Between a toy quadcopter's thin rotor shaft and its propeller sits a sleeve that passes on 8 mN m and 0.6 N of lift, and takes the shocks of crashes. Let z = 0 be the top of the bearing flange that the shaft rises from. The shaft's knurled tip is 2.1 mm in diameter from z = 1 to 9, and the sleeve's height on it also limits the shaft's end play: 0.1 mm must remain over the flange. The propeller's hub has a tapered bore, 4.42 mm across at z = 2.2 and 4.22 mm at z = 13.7, with a flat 1.55 mm off the axis over the last 3.8 mm. A 1.4 mm tapping screw comes down through the hub to z = 9.7 and must hold the propeller on through repeated changes. The sleeve itself stays on the shaft for life. The yearly number is 400,000.

The sleeve has to stretch over a knurl and hold a tapping screw, and nylon (PA6) does both. Its 2.06 mm bore is 0.04 mm tight on the tip, a strain of about 2%, which a brittle plastic might not bear for long.

The bore ends in a step, where it narrows to the screw's pilot hole. Pressed home, the step meets the shaft's end at z = 9, which puts the foot at z = 0.1 without a shim or a gauge.

Outside, it tapers by 0.5° a side from 4.5 mm at the foot. That frees it from the mould and lets the propeller slide on, then grip. Over the top 4 mm a flat drives the hub; 8 N mm there gives a peak pressure of about 3 MPa. Above the shaft, a 1.1 mm pilot hole gives the screw 4 mm of thread, with about 1 mm of wall left beside the flat.

It is injection moulded, with a core pin for each end of the hole.

The part in CadQuery (millimetres):

```python
"""Propeller sleeve, drawn at its height in the aircraft: the top of the bearing flange lies at z = 50.3. Pressed home on the shaft's knurled tip. It fills the propeller's hub: its flat drives it, and its end takes the screw that carries the lift."""

import math
import cadquery as cq

POST_TOP = 50.7
POST_RECESS = 1
GEAR_Z = 28.6
SHAFT_L = 32
SHAFT_TAIL = 1.3
SHAFT_TIP_D = 2.1
BUSH_T = 0.6
END_PLAY = 0.2  # in all: half over the bearing flange, half at the gear on the shaft's lower end
PRESS = 0.04
BUSH_SEAT = POST_TOP - POST_RECESS
SHAFT_TOP = SHAFT_L - SHAFT_TAIL  # above the gear's underside
SLEEVE_R, SLEEVE_Z, SLEEVE_TOP, SLEEVE_TAPER = 2.25, BUSH_SEAT + BUSH_T + END_PLAY / 2, 64, 0.5  # the dark core of the hub
SLEEVE_FLAT, SLEEVE_FLAT_L = 1.55, 4
SMALL = (1.4, 2.7, 1.16, 1.1, 1.6)


def tan(degrees):
    return math.tan(math.radians(degrees))


def turned(points):
    """A profile of (radius, z) points, revolved about the z axis."""
    return cq.Workplane("XZ").polyline(points).close().revolve(360, (0, 0), (0, 1))


def sleeve_body():
    """The sleeve's slight cone, with the flat that drives the propeller."""
    top_r = SLEEVE_R - (SLEEVE_TOP - SLEEVE_Z) * tan(SLEEVE_TAPER)
    cone = turned([(0, SLEEVE_Z), (SLEEVE_R, SLEEVE_Z), (top_r, SLEEVE_TOP), (0, SLEEVE_TOP)])
    z0, z1 = SLEEVE_TOP - SLEEVE_FLAT_L, SLEEVE_TOP + 1
    flat = (
        cq.Workplane("XZ")
        .polyline([(SLEEVE_FLAT, z0), (2 * SLEEVE_R, z0), (2 * SLEEVE_R, z1), (SLEEVE_FLAT - (z1 - z0) * tan(0.5), z1)])
        .close()
        .extrude(2 * SLEEVE_R, both=True)
    )
    return cone.cut(flat)


floor, bore, pilot = GEAR_Z + SHAFT_TOP, (SHAFT_TIP_D - PRESS) / 2, SMALL[3] / 2
sleeve = (
    sleeve_body()
    .faces(">Z").edges().chamfer(0.3)
    .cut(turned([(0, SLEEVE_Z), (bore + 0.3, SLEEVE_Z), (bore, SLEEVE_Z + 0.4), (bore, floor), (pilot, floor), (pilot, SLEEVE_TOP), (0, SLEEVE_TOP)]))
)

result = sleeve
```
